- Wanted: the load-carrying core of a small robot's forearm, 2,000 a year. Datum: wrist axis x and forearm roll axis y cross at the origin, z up.
- Roll hub: face at y = 102.5, pilot 8 mm, four M2.5 on a 14.5 mm circle at 45°, dowel 2.5 mm on 13 mm toward +x. Screws enter along y from the wrist end.
- A 3 mm stop pin, 2 mm proud of that face, sits at x = 20.3, z = 8.4 at mid-travel. Stop it at 172° each way.
- Wrist drive: 40 mm flange seated at x = -12, 30 mm body toward +x, four M2 at y, z = ±12.4.
- Cover screws, 2.2 mm, along z at (21, 78), (-20, 45), (20, 38); upper bosses, 4.4 mm across, end at z = 5.5, and the lower cover seats at z = -2.5.
- Cable through the pilot; M2.5 clip screw at (-1.2, 50.7).
- Bending 23 N m at the hub, 14 at the drive's screws nearest the hub; torque 8 N m peak on each axis.
- Covers leave 25 mm above and below the wrist axis.

The foot and the ring face at right angles, so a wall has to turn the load from one into the other. I cast it in A380, as a die pays at this volume, and mill the foot, the ring seat and the holes.

The ring is 4.4 mm thick. Behind the two screws nearest the hub it grows to 7 mm, because the 14 N m peaks there. My estimate is 128 MPa against a yield of 160, still to be tested.

That ring stands in the way of two of the four foot screws. Two slots, 5 mm wide, let the 4.5 mm heads and a straight driver through.

With 344° between stops, only a narrow finger can stand in the pin's path. The groove is 4 mm wide, and 3.1 mm of metal is left between its ends. At 8 N m the pin presses on it with 8 / 0.022 = 364 N.

A 4.5 mm web joins foot, ring and two of the lugs, and gives the cable clip a flat seat.

CAD program (build123d, mm):

```python
"""Forearm frame."""

import math
from types import SimpleNamespace as Sizes
from build123d import *

J2_Z = 180
UPPER_ARM = 165
FOREARM = 177.5
J4_RISE = 12
J4_X = 20
J3_Z = J2_Z + UPPER_ARM
J5_Z = J3_Z + J4_RISE
LARGE = Sizes(
    name="Large", motor="Large", d=60, bolts=54, screw=3, case_l=30, mount_l=35,  # case, and its eight screws
    cross_bore=25, cross_d=41, cross_w=8, rollers=32, cross_z=5.5, retainer_t=2, hub_d=29,  # output bearing, 61 N m static
    cord=1.5, gland_d=31.6, gland_w=2.2, relief_d=36, nose_d=47,  # its O-ring, squeezed 13 %
    stop_circle=54, stop_d=4, stop_l=20, stop_press=0.03, groove=5,  # end stop: a hardened pin, pressed in an undersize reamed hole
    pilot=10, link_circle=19, link_screw=3, link_count=6, dowel=3, dowel_l=20,  # output face
    disc_t=1.5, flex_pilot=10, flex_circle=18, flex_screw=3, flex_l=10, boss_d=25, boss_t=2.5, cup_d=43,  # flexspline
    shoulder_d=38, shoulder_t=2, spline_z=21, spline_w=6.5, spigot=47,  # circular spline
    shield_t=2, lip=1, seat_z=34, motor_d=44,  # motor housing
    shaft=10, ball_d=19, ball_w=5, ball_ring=12.9, lip_d=17, collar=12.5, flats=9,  # rotor shaft
    stator_d=38, stator_bore=24.6, stack=12, winding=3, rotor_bore=13,  # motor
    brake_d=39, brake_w=11, brake_circle=33, brake_l=16, rear_holes=2, lining_d=28, braked=True)
SMALL = Sizes(
    name="Small", motor="Small", d=40, bolts=35, screw=2, case_l=20, mount_l=25,
    cross_bore=20, cross_d=31, cross_w=5, rollers=25, cross_z=4, retainer_t=1.5, hub_d=23,  # 17 N m static; a push on the hand asks 13 at most of J5 and J6
    cord=1, gland_d=24.7, gland_w=1.5, relief_d=27, nose_d=30,
    stop_circle=35.5, stop_d=2.5, stop_l=16, stop_press=0.02, groove=3,
    pilot=8, link_circle=14.5, link_screw=2.5, link_count=4, dowel=2.5, dowel_l=14,
    disc_t=1, flex_pilot=7, flex_circle=13, flex_screw=3, flex_l=8, boss_d=19, boss_t=1.5, cup_d=28,  # three class 12.9 screws grip 11 N m
    shoulder_d=29, shoulder_t=1.5, spline_z=14.5, spline_w=4.5, spigot=31,
    shield_t=1.5, lip=0.5, seat_z=23, motor_d=30,
    shaft=8, ball_d=12, ball_w=3.5, ball_ring=9.9, lip_d=11, collar=9.5, flats=7.5,
    stator_d=25, stator_bore=15.6, stack=8, winding=2, rotor_bore=10,
    brake_d=26, brake_w=7, brake_circle=21, brake_l=10, rear_holes=4, lining_d=17, braked=True)
MEDIUM = Sizes(**vars(SMALL) | dict(  # J3 and J4: the small motor behind a larger gear and a bearing of 42 N m static
    name="Medium", d=50, bolts=44, case_l=25, mount_l=30, cross_d=36, cross_w=8, rollers=27, relief_d=31, nose_d=38,
    stop_circle=44, stop_d=3, stop_l=20, stop_press=0.03, groove=4, dowel_l=18, flex_l=10, boss_d=23, boss_t=2.5, cup_d=35,
    shoulder_d=33, spline_z=19.5, spigot=38, seat_z=28))
ROLL = Sizes(**vars(SMALL) | dict(braked=False))  # J6: the small joint without its brake
GAP = 0.5  # between what turns and what stands
SLIP = 0.02  # the clearance of a pilot, a dowel, or a bonded bearing ring
EDGE = 0.3  # lead-in chamfer
WASHER_GAP = 0.5  # for the wave washer behind a rotor's rear bearing
SPIGOT_L = 1
STOP_ANGLE = -22.5
GROOVE_DEPTH = 2.3
OVERRUN = 2
SEAL_W = 2
MAGNET_SEAT = 2
LEAD_HOLE = 3.5
CLIP_REACH = 5.4
CLIP_SCREW = 2.5
BOARD_POST = 4
CLEAR = {2: 2.2, 2.5: 2.7, 3: 3.2, 4: 4.3, 5: 5.3}
for j in (LARGE, MEDIUM, SMALL, ROLL):
    j.face_z = j.cross_z - j.retainer_t
    j.nose_z = j.cross_z + GAP + 0.1  # the retainer bears on the outer ring, and stands off the housing
    j.cross_end = j.cross_z + j.cross_w
    j.flex_z = j.cross_end + j.disc_t
    j.flex_end = j.flex_z + j.boss_t
    j.seal_z = j.spline_z + GAP
    j.shaft_z = j.seal_z + SEAL_W + 0.2
    j.spline_end = j.spline_z + j.spline_w
    j.shield_z = j.spline_end + SPIGOT_L
    j.ball_z = j.shield_z + j.lip
    j.step_z = j.shield_z + j.shield_t + 0.1
    j.stack_z = j.ball_z + j.ball_w
    j.stack_end = j.stack_z + j.stack
    j.wall_z = j.stack_end + j.winding + GAP
    j.rear_ball_z = j.wall_z - WASHER_GAP
    j.motor_end = j.wall_z + j.ball_w + j.lip
    j.lead_z = j.wall_z - LEAD_HOLE / 2 - 0.25
    j.post_z = j.motor_end + j.brake_w * j.braked
    j.magnet_z = j.post_z + GAP
    j.shaft_end = j.magnet_z + MAGNET_SEAT
    j.board_z = j.post_z + BOARD_POST


def joint(size, face, back, case_x, hub_x, **motion):
    """A joint in the arm: its output face, the way back into it, and how its case and hub are clocked. Its axis, its range from
    the straight upright arm, its angle as posed and its degrees a second; clock turns the stop pin by whole bolt holes."""
    return Sizes(size=size, case=Plane(face, case_x, back), hub=Plane(face, hub_x, back), **motion)


J1 = joint(LARGE, (0, 0, 113), (0, 0, -1), (0, 1, 0), (1, 0, 0), axis=(0, 0, 1), ends=(-150, 150), posed=0, speed=60, clock=270)
J2 = joint(LARGE, (58, 0, J2_Z), (-1, 0, 0), (0, 0, -1), (0, 0, -1), axis=(1, 0, 0), ends=(-60, 100), posed=0, speed=60, clock=270)
J4 = joint(MEDIUM, (J4_X, -75, J5_Z), (0, 1, 0), (-1, 0, 0), (1, 0, 0), axis=(0, -1, 0), ends=(-170, 170), posed=0, speed=120, clock=180)
J5 = joint(SMALL, (-15, -FOREARM, J5_Z), (1, 0, 0), (0, 1, 0), (0, 0, 1), axis=(1, 0, 0), ends=(-95, 135), posed=90, speed=120, clock=45)
CAST_DRAFT = 1.5
BIG_SCREW = Sizes(d=2.9, l=19, pilot=2.3, clear=3.2, well=6.2, boss=5.8, floor=2, under=3, over=6.5, lug_d=8.5)
FINE_SCREW = Sizes(d=2.2, l=16, pilot=1.75, clear=2.5, well=4.8, boss=4.4, floor=1.5, under=2.5, over=5.5, lug_d=7)
BOSS_SEAT, BOSS_PLAY = 1.5, 0.2  # the counterbore in a lug that locates its boss
DRIVER_D = 6.5  # the way that the turret's web leaves for each screw of its foot
WAY_D, WAY_FROM, WAY_TO = 5, 11, 19  # the slots that the forearm's ring leaves for two screws of its foot, from J5's axis
CROWN_LUG, BOSS_RELIEF, CORE_DRAFT = (15.5, 27.3), 0.8, 3  # the turret's top lug stands beside those ways; the ring is notched for its bosses
TURRET_SKIN = [
    (49, -70.2, -49, -70.2, 49, 2), (48, -61, -48, -59, 48, 2), (47, -52, -46, -35, 46, 2),
    (46.5, -44, -43, -7, 43, 2), (46.5, -40, -37, 20, 40, 2), (48, -38, -17, 37, 38, 2),
    (50, -37.5, 12, 37.5, 37.5, 2), (52.5, -37.5, 38, 37.5, 37.5, 2), (54.6, -37.5, 54.6, 37.5, 37.5, 2)]
FOREARM_SKIN = [
    (-29, 89.1, 29, 89.1, 29, 2), (-29, 76, 29, 74, 29, 2), (-28, 54, 28, 48, 28, 2),
    (-27.5, 37, 27.5, 20, 27.5, 2.1), (-27.5, 30, 27, -8, 27, 2.3), (-28, 28, 25, -26, 27, 2.4),
    (-29, 27, 5, -27, 27, 2.1), (-31, 27, -18, -27, 27, 2), (-32.6, 27, -32.6, -27, 27, 2)]
RING_DEPTH, TURRET_RING_DEPTH = 7.5, 10
TURRET = Sizes(
    plane=Plane((0, 0, J2_Z), (1, 0, 0), (0, -1, 0)), foot=J1, ring=J2, screw=BIG_SCREW, foot_t=6, foot_screw=10, web_t=5.5, ring_depth=TURRET_RING_DEPTH,
    skin={1: TURRET_SKIN, -1: TURRET_SKIN}, buttons={},
    walls=[([(-24, -68), (31, -68), (31, -63), (24, -63), (24, -50), (25.2, -40), (25.2, 33), (17.6, 33),
             (17.6, 10), (14.5, -10), (14.5, -20), (17.6, -27),  # the ring swells behind J2's lower screws
             (17.6, -60.2), (-24, -60.2)],
            {"y": ([(0, 0, 22)], [(-4, 21, -21), (15, 32, -32), (33, 32, -32)]),
             "x": ([(0, 0, 30.5)], [(-70, 23, -23), (-24, 29, -29), (-2, 30, -30)])})],
    ears=[],
    web=[[(-17, -64), (-22, -64), (-40, -52), (-38, -42), (-18, -23), (21, -23), (21, -46), (-17, -46)],
         [(22, -64), (41, -60), (41, -50), (22, -40)]],
    ribs=[((-20, -62), (-20, -30), 8), ((13.5, -25), (20, -25), 16), ((13.5, -43), (20, -43), 12)],
    lugs=[(-36.5, -48), (37, -55), CROWN_LUG], clips=[(-5, -36, 115)], bush="Large")
FORE = Sizes(
    plane=Plane((J4_X, -FOREARM, J5_Z)), foot=J4, ring=J5, screw=FINE_SCREW, foot_t=7, foot_screw=12, web_t=4.5, ring_depth=RING_DEPTH,
    skin={1: FOREARM_SKIN, -1: FOREARM_SKIN}, buttons={},
    walls=[([(17, 103.3), (-17, 103.3), (-17, 87), (-13.5, 26), (-13.5, -22), (-7.6, -22),
             (-7.6, -12), (-5, 0), (-5, 17), (-7.6, 21),  # the ring swells behind J5's inner screws
             (-7.6, 28), (-12, 87), (-12, 95), (17, 95)],
            {"x": ([(0, 0, 20.5)], [(3, 20, -20), (40, 17, -17), (105, 14, -14)]),
             "y": ([(2, 0, 14)], [(-18, 22, -22), (-6, 22, -22), (3, 13.5, -13.5)])}),
           ([(-26, 96), (-12, 96), (-12, 103.3), (-26, 103.3)],  # the block where the stop groove ends
            {"x": ([], [(90, 13, -13), (110, 13, -13)]), "y": ([(0, 0, 25.2)], [(-13, 1, -1), (0, 1, -1)])})],
    ears=[],
    web=[[(-14, 83), (-10, 17), (4, 20), (22, 36), (22, 80), (15, 100), (11.5, 100), (11.5, 83)],
         [(-11, 38), (-12, 54), (-21, 48), (-21, 42)]],
    ribs=[((13.3, 99), (13.3, 58), 7)], lugs=[(21, 78), (-20, 45), (20, 38)], clips=[(4, 52, -76)], bush="Long")
RIB_T = 3.4
SEAT_PLAY = 3  # round a joint's case
LOW = (Align.CENTER, Align.CENTER, Align.MIN)


def slope(degrees):
    return math.tan(math.radians(degrees))


def circle_of(d, count, start=0):
    """Places on a bolt circle."""
    return [(d / 2 * math.cos(a), d / 2 * math.sin(a)) for a in (math.radians(start + 360 * k / count) for k in range(count))]


def mount_places(j):
    return circle_of(j.bolts, 4, 45)


def link_places(j):
    return circle_of(j.link_circle, j.link_count, 180 / j.link_count)


def dowel_place(j):
    return circle_of(j.flex_circle, j.link_count)[:1]


def groove_places(at):
    """Start, middle and end of a joint's stop groove, in its hub's plane."""
    j = at.size
    pin = at.hub.to_local_coords(at.case.from_local_coords(circle_of(j.stop_circle, 1, STOP_ANGLE + at.clock)[0]))
    low, high = sorted(math.degrees(math.atan2(pin.Y, pin.X)) - (end - at.posed) * at.hub.z_dir.dot(Vector(at.axis)) for end in at.ends)
    past = OVERRUN - math.degrees((j.groove - j.stop_d) / j.stop_circle)
    return [circle_of(j.stop_circle, 1, angle)[0] for angle in (low - past, (low + high) / 2, high + past)]


def stop_groove(at):
    """The groove in a link's foot in which the joint's stop pin runs."""
    with BuildPart() as groove:
        with BuildSketch():
            SlotArc(Edge.make_three_point_arc(*groove_places(at)), at.size.groove)
        extrude(amount=-GROOVE_DEPTH)
    return groove.part


def holes(places, d, z0=-100, z1=100):
    """Cuts holes along z in the piece being built."""
    with Locations(*[(x, y, min(z0, z1)) for x, y in places]):
        Cylinder(d / 2, abs(z1 - z0), align=LOW, mode=Mode.SUBTRACT)


def tapered(places, d, z0, z1, draft, mode=Mode.ADD):
    """Bosses or pins along z, d across at z0; a positive draft widens them toward z1."""
    ends = [d / 2, d / 2 + abs(z1 - z0) * slope(draft)]
    with Locations(*[(x, y, min(z0, z1)) for x, y in places]):
        Cone(*ends[::1 if z1 > z0 else -1], abs(z1 - z0), align=LOW, mode=mode)


def in_link(link, plane):
    """A joint's plane in the coordinates of a link."""
    return Plane(link.plane.location.inverse() * plane.location)


def drafted(plan, height):
    """A plan drawn up and down from the parting plane, with draft both ways."""
    prism = Solid.extrude(plan, (0, 0, height))
    top = prism.draft([face for face in prism.faces() if abs(face.normal_at().Z) < 0.5], Plane.XY, CAST_DRAFT)
    return top + top.mirror(Plane.XY)


def rounded(corners, radius):
    plan = Face(Wire.make_polygon(corners))
    return plan.fillet_2d(radius, plan.vertices())


def standing_wall(plan, views):
    """A drafted wall, trimmed to its outlines."""
    with BuildPart() as wall:
        add(drafted(rounded(plan, 1.5), 33))
        for axis, (discs, tail) in views.items():
            with BuildSketch(Plane.YZ if axis == "x" else Plane.XZ):
                Polygon(*[(at, bottom) for at, _, bottom in tail], *[(at, top) for at, top, _ in tail[::-1]], align=None)
                for at, height, radius in discs:
                    with Locations((at, height)):
                        Circle(radius)
            extrude(amount=200, both=True, mode=Mode.INTERSECT)
    return wall.part


def frame_casting(link):
    """A link's frame as it leaves the die: foot, ring, ears, web, ribs and lugs, with stock on the faces that fit."""
    s = link.screw
    with BuildPart() as frame:
        for corners in link.web:
            add(drafted(rounded(corners, 1), link.web_t / 2))
        if link is TURRET:  # flutes in the web let the foot's screws ride in on a straight driver
            with Locations(in_link(link, link.foot.hub)):
                holes(link_places(link.foot.size), DRIVER_D, -100, -2 * link.foot_t)
        for plan, views in link.walls:
            add(standing_wall(plan, views))
        if link is TURRET:
            for end, boss in ((s.over + BOSS_SEAT, s.lug_d - 1), (-s.under, s.well + 2.6)):
                tapered([CROWN_LUG], boss + BOSS_RELIEF, end, math.copysign(30, end), CORE_DRAFT, Mode.SUBTRACT)
        for plan, height in link.ears:
            add(drafted(rounded(plan, 1.5), height))
        for start, end, height in link.ribs:
            add(drafted(rib_plan(start, end), height))
        for end in (s.over + BOSS_SEAT, -s.under):
            tapered(link.lugs, s.lug_d, 0, end, -CAST_DRAFT)
        add(ring_core(link, link.ring_depth + 2), mode=Mode.SUBTRACT)
    return frame.part


def rib_plan(start, end):
    along = Vector(end) - Vector(start)
    side = Vector(-along.Y, along.X).normalized() * RIB_T / 2
    a, b = Vector(start) - along.normalized() * 1.2, Vector(end) + along.normalized() * 1.2
    return rounded([a - side, b - side, b + side, a + side], 0.8)


def ring_core(link, length):
    """The slide's tapered plug, which cores the ring from its front."""
    j, plane = link.ring.size, in_link(link, link.ring.case)
    tip = j.motor_d / 2 - 0.8
    return Solid.make_cone(tip + length * slope(2), tip, length, plane.offset(j.seat_z + link.ring_depth - length))


def seat_slot(link):
    """The cut that flattens the foot under its screws' heads: ends, cutter size, and floor."""
    j, plane = link.foot.size, in_link(link, link.foot.hub)
    cutter = 8 if j is LARGE else 6
    reach = max(x for x, _ in link_places(j)) + j.link_screw * 0.9 + 0.2
    drop = max(y for _, y in link_places(j)) + j.link_screw * 0.9 + 0.8
    return [plane.from_local_coords((x, 0, -link.foot_t - cutter / 2)) for x in (-reach, reach)], cutter, plane.origin.Z - drop


def screw_ways(link):
    """The ends of the slots, on the ring's seat, through which the foot's screws ride in on a straight driver."""
    return [[(WAY_FROM, y), (WAY_TO, y)] for x, y in link_places(link.foot.size) if link is FORE and x < 0]


def clip_places(link):
    return [Pos(x, y, link.web_t / 2) * Rot(0, 0, heading) for x, y, heading in link.clips]


def clip_screws(link):
    return [tuple((place * Pos(0, -CLIP_REACH)).position)[:2] for place in clip_places(link)]


link = FORE

foot, ring_size, s = link.foot.size, link.ring.size, link.screw
(start, end), cutter, floor = seat_slot(link)
groove = stop_groove(link.foot)
with BuildPart() as piece:
    add(frame_casting(link))
    holes(link.lugs, s.clear)
    holes(link.lugs, s.boss + BOSS_PLAY, s.over, s.over + BOSS_SEAT)
    if link.clips:
        holes(clip_screws(link), CLIP_SCREW)
    with BuildSketch(Plane.XY.offset(floor)):
        SlotCenterPoint((((start + end) / 2).X, ((start + end) / 2).Y), (end.X, end.Y), cutter)
    extrude(amount=60, mode=Mode.SUBTRACT)
    with Locations(in_link(link, link.foot.hub)):  # the foot: face, stop groove, pilot bore, screw and dowel holes
        Box(70, 70, 3, align=LOW, mode=Mode.SUBTRACT)
        add(groove, mode=Mode.SUBTRACT)
        behind = -link.foot_t - 1
        holes([(0, 0)], foot.pilot, behind, 1)
        tapered([(0, 0)], foot.pilot, -EDGE, 1, 45, Mode.SUBTRACT)
        holes(link_places(foot), CLEAR[foot.link_screw], behind, 1)
        holes(dowel_place(foot), foot.dowel + SLIP, behind, 1)
    with Locations(in_link(link, link.ring.case)):  # the ring: seat, bore and threads
        seat = ring_size.seat_z
        holes([(0, 0)], ring_size.d + SEAT_PLAY, seat - 3, seat)
        holes([(0, 0)], ring_size.motor_d, seat - 1, seat + link.ring_depth)
        tapered([(0, 0)], ring_size.motor_d, seat + 0.5, seat - 1, 45, Mode.SUBTRACT)
        holes(mount_places(ring_size), ring_size.screw, seat - 1, seat + link.ring_depth)
    for start, end in screw_ways(link):
        with BuildSketch(in_link(link, link.ring.case).offset(seat - 3)):
            SlotCenterPoint((Vector(start) + Vector(end)) / 2, end, WAY_D)
        extrude(amount=link.ring_depth + 3, mode=Mode.SUBTRACT)

result = piece.part
```
